The deck closes the front of a rover's frame and carries its arm. Datum: the arm's turning axis; x to the rear, y to the right, in mm.

- Frame: 20 mm rails at y = ±135, with M4 threads at x = −210, −45, 20 and 87. Cover x = −245 to 105, y = ±145.
- Strut towers rise through at x = −120 ± 14, outside y = ±127. They lean 10° to the rear, and their inner edges slope outward, past y = ±145 at 33 mm above the rails.
- Arm bearing: 84 mm flange on top, four M5 on radius 35.5 at 45°; a 31 mm hub turns through.
- Stops: M5 at (−43, ±27.4).
- Motor below: M4 at (54, 94), (54, 53), (−30, 94), (−30, 68). Its gear mesh must be adjustable.
- Cover: 2.9 mm screws at (−35, ±54), (40, ±54). Lamp cable: 10 mm grommet at (−56, 38).
- The arm tips with 80 N m. Outdoors; two a year.

The deck is a flat plate with many holes, so I cut it by laser in one pass. Every hole then keeps its place to the arm's axis. It is 4 mm 6061-T6, 350 × 290 mm.

The arm's moment goes into the rails through the screws. Between the rows at x = −45 and 87 there are 132 mm: 80 / 0.132 = 606 N, or about 300 N a screw, which M4 takes easily. How far the plate flexes at the gripper is to be measured.

The centre hole is 40 mm, which leaves 4.5 mm round the turning hub. Notches 38 mm long, open to the side and reaching in to y = ±121, pass the towers with about 5 mm to spare once the deck is down. On the way the towers' lean uses this up: 33 mm above the rails, their rear faces are only 0.3 mm from the notches. So hold the deck 3 mm to the rear as it comes down, then slide it forward to its threads.

The motor's holes are 4.5 mm for M4, and this play sets the gear mesh. The edges are broken on the router, because hands reach over them.

The model, in CadQuery:

```python
"""Deck. Here x starts at the middle of the frame, so the arm's axis stands at x = -255; the underside lies on z = 0."""

from math import acos, cos, degrees, radians, sin, tan
import cadquery as cq

CLEAR = {2: 2.4, 3: 3.4, 4: 4.5, 5: 5.5, 6: 6.6, 8: 8.4}
OVERTRAVEL = 3  # degrees from the end of a range to its hard stop
SIDES = (-1, 1)  # left, right
TUBE = 20
FRAME_HALF, FRAME_SIDE = 500, 145
FRAME_TOP = 416
RAIL_Y = FRAME_SIDE - TUBE / 2
KICK = 10
DECK_T, DECK_END = 4, -150
DECK_Z = FRAME_TOP + DECK_T
DECK_SCREW_X = (-465, -300, -235, -168)
STATIONS = {"front": (-408, 231, KICK), "rear": (420, 190, 0)}  # x of the legs' lower pivots, their height above the ground (FRAME_TOP and DECK_Z count from there too), and how far the strut towers lean to the rear, in degrees
RANGES = {"base": (-135, 135), "shoulder": (-36, 29), "elbow": (-70, 13), "wrist pitch": (-98, 82), "wrist roll": (-90, 90), "pan": (-60, 60), "tilt": (-30, 30)}
BASE_X = -255
BASE_SCREW_R = 35.5
BASE_TEETH = 119
BASE_PINION_TEETH = 17
BASE_CENTRES = (BASE_TEETH + BASE_PINION_TEETH) / 2
BASE_STOP_R = 51
BASE_MOTOR_POSTS = [(-54, -26), (-54, 15), (30, -26), (30, 0)]
SHROUD_SCREWS = [(x, y) for x in (-35, 40) for y in (-54, 54)]
LAMP_WIRE = (-56, 38)


def polar(radius, angle):
    return radius * cos(radians(angle)), radius * sin(radians(angle))


CAP_HEAD = {2: 3.8, 3: 5.5, 4: 7, 5: 8.5, 6: 10}


def stop_angles(axis, r, other_r, d):
    """Where two screw heads stand, from the one that meets them just past the ends of an axis's range."""
    apart = degrees(acos((r**2 + other_r**2 - CAP_HEAD[d] ** 2) / (2 * r * other_r)))
    return [s * (RANGES[axis][1] + OVERTRAVEL + apart) for s in SIDES]


def tower_notches(station):
    x, z, kick = STATIONS[station]
    middle = x + (DECK_Z - z) * tan(radians(kick))
    return (
        cq.Workplane("XY")
        .pushPoints([(middle, s * (121 + 160) / 2) for s in SIDES])
        .rect(2 * 19, 160 - 121)
        .extrude(DECK_T)
        .edges("|Z")
        .fillet(3)
    )


BASE_MOTOR = [(-x, BASE_CENTRES - y) for x, y in BASE_MOTOR_POSTS]  # from the base's axis
BASE_STOPS = [polar(BASE_STOP_R, angle) for angle in stop_angles("base", BASE_STOP_R, BASE_STOP_R, 5)]

deck = (
    cq.Workplane("XY", origin=(-FRAME_HALF, -FRAME_SIDE, 0))
    .box(DECK_END + FRAME_HALF, 2 * FRAME_SIDE, DECK_T, centered=False)
    .edges("|Z")
    .fillet(2)
    .cut(tower_notches("front"))
)
deck = (
    deck.faces(">Z")
    .workplane(origin=(0, 0, DECK_T))
    .pushPoints([(x, s * RAIL_Y) for x in DECK_SCREW_X for s in SIDES])
    .hole(CLEAR[4])
)
deck = (
    deck.faces(">Z")
    .workplane(origin=(BASE_X, 0, DECK_T))
    .pushPoints([(0, 0)])
    .hole(40)
    .polarArray(BASE_SCREW_R, 45, 360, 4)
    .hole(CLEAR[5])
    .pushPoints(BASE_STOPS)
    .hole(CLEAR[5])
    .pushPoints(BASE_MOTOR)
    .hole(CLEAR[4])
    .pushPoints(SHROUD_SCREWS)
    .hole(CLEAR[3])
    .pushPoints([LAMP_WIRE])
    .hole(10)  # the lamp's lead
)

result = deck
```
